Needed: 1,500 a year of the rigid back for a rubber suction pad on a sheet lifter. The datum is the centre of its underside.

- The rubber is moulded round its edge and across its underside. The rubber is 250 mm across at its lip and 224 mm at its top, which lies 8 mm above the datum.
- On top sits a hub 58 mm across, with a centring spigot 34.9 mm across and 1.8 mm long. A 4 mm dowel sticks out 4 mm below the hub, 22 mm from the centre at 90 degrees; it only sets the angle.
- Four M6 screws hold the hub from below, on a 44 mm circle starting at 45 degrees. Their sealing washers are 11 mm across and need a smooth metal seat.
- An air fitting with an R 1/8 thread enters from above, 58 mm from the centre at -64 degrees, and must open through to the underside.
- Vacuum loads it evenly with up to 2,000 N, held at the hub.

The layers set the thickness. A rim 210 mm across and 5 mm thick is buried in the rubber, with 3 mm of rubber over it up to the 8 mm level. A 166 mm step adds 3 mm under the hub and fitting, for 11 mm in all.

Strength is ample. Half the load, 1,000 N, acts about 45 mm out and bends the disc by 45 N m. With the recess and two seal seats taken out of the step's width, 107 × 11² / 6 = 2,158 mm³ remains, at 21 MPa.

6061-T6 keeps it light. The blank is cut round from plate and turned on both sides, then drilled.

A 35 mm recess, 2 mm deep, centres the hub. The dowel's hole is therefore loose, at 4.4 mm, so that the two don't fight. Each screw hole has a 12 mm seat sunk 2 mm into the underside for its washer. The port is tapped Rp 1/8 right through.

The model, in FreeCAD:

```python
"""Disc. Stepped backing disc; origin on its underside."""

from math import cos, radians, sin, tan

import FreeCAD as App
import Part
from FreeCAD import Vector

DISC_D, STEP_D, STEP_H = 196, 166, 3
DISC_T = 11
RIM_D, RIM_T = 210, 5  # rim buried in the rubber
PORT_R, PORT_ANGLE = 58, -64
PORT_D = 9.728
SPIGOT_D = 35
RECESS_H = 2
BOLT_CIRCLE, BOLTS, BOLT_START = 44, 4, 45
BOLT_CLEAR = 6.6
SPOT_D, SPOT_H = 12, 2  # sealing faces for the bonded seals
DOWEL_ANGLE = 90
DOWEL_HOLE_D = 4.4
DOWEL_HOLE_H = 4.5
BREAK, FINE_BREAK = 0.5, 0.3  # edge breaks and lead-ins


def polar(r, angle):
    return r * cos(radians(angle)), r * sin(radians(angle))


PORT_XY = polar(PORT_R, PORT_ANGLE)
DOWEL_XY = polar(BOLT_CIRCLE / 2, DOWEL_ANGLE)


def turned(points):
    """The solid of revolution about Z of a closed (radius, z) profile."""
    outline = [Vector(r, 0, z) for r, z in points]
    face = Part.Face(Part.makePolygon(outline + outline[:1]))
    return face.revolve(Vector(0, 0, 0), Vector(0, 0, 1), 360)


def drilled(d, depth):
    """A blind hole from z = 0 down, with the point of a 140 degree drill."""
    return turned([(0, 0), (0, -depth - d / 2 * tan(radians(20))), (d / 2, -depth), (d / 2, 0)])


def lead_in(d, xy):
    """A 90 degree countersink in the top face for a hole of diameter d."""
    r = d / 2 + FINE_BREAK
    return Part.makeCone(0, r, r, Vector(*xy, DISC_T - r))


disc = turned([
    (0, 0),
    (RIM_D / 2, 0),
    (RIM_D / 2, RIM_T),
    (DISC_D / 2, RIM_T),
    (DISC_D / 2, DISC_T - STEP_H),
    (STEP_D / 2, DISC_T - STEP_H),
    (STEP_D / 2, DISC_T - BREAK),
    (STEP_D / 2 - BREAK, DISC_T),
    (SPIGOT_D / 2 + BREAK, DISC_T),
    (SPIGOT_D / 2, DISC_T - BREAK),
    (SPIGOT_D / 2, DISC_T - RECESS_H),
    (0, DISC_T - RECESS_H),
])

disc = disc.cut(Part.makeCylinder(PORT_D / 2, DISC_T + 2, Vector(*PORT_XY, -1)))
disc = disc.cut(lead_in(PORT_D, PORT_XY))

for i in range(BOLTS):
    x, y = polar(BOLT_CIRCLE / 2, BOLT_START + i * 360 / BOLTS)
    disc = disc.cut(Part.makeCylinder(BOLT_CLEAR / 2, DISC_T + 2, Vector(x, y, -1)))
    disc = disc.cut(Part.makeCylinder(SPOT_D / 2, SPOT_H + 1, Vector(x, y, -1)))

disc = disc.cut(drilled(DOWEL_HOLE_D, DOWEL_HOLE_H).translated(Vector(*DOWEL_XY, DISC_T)))
disc = disc.cut(lead_in(DOWEL_HOLE_D, DOWEL_XY))

result = disc.removeSplitter()
Part.show(result)
```
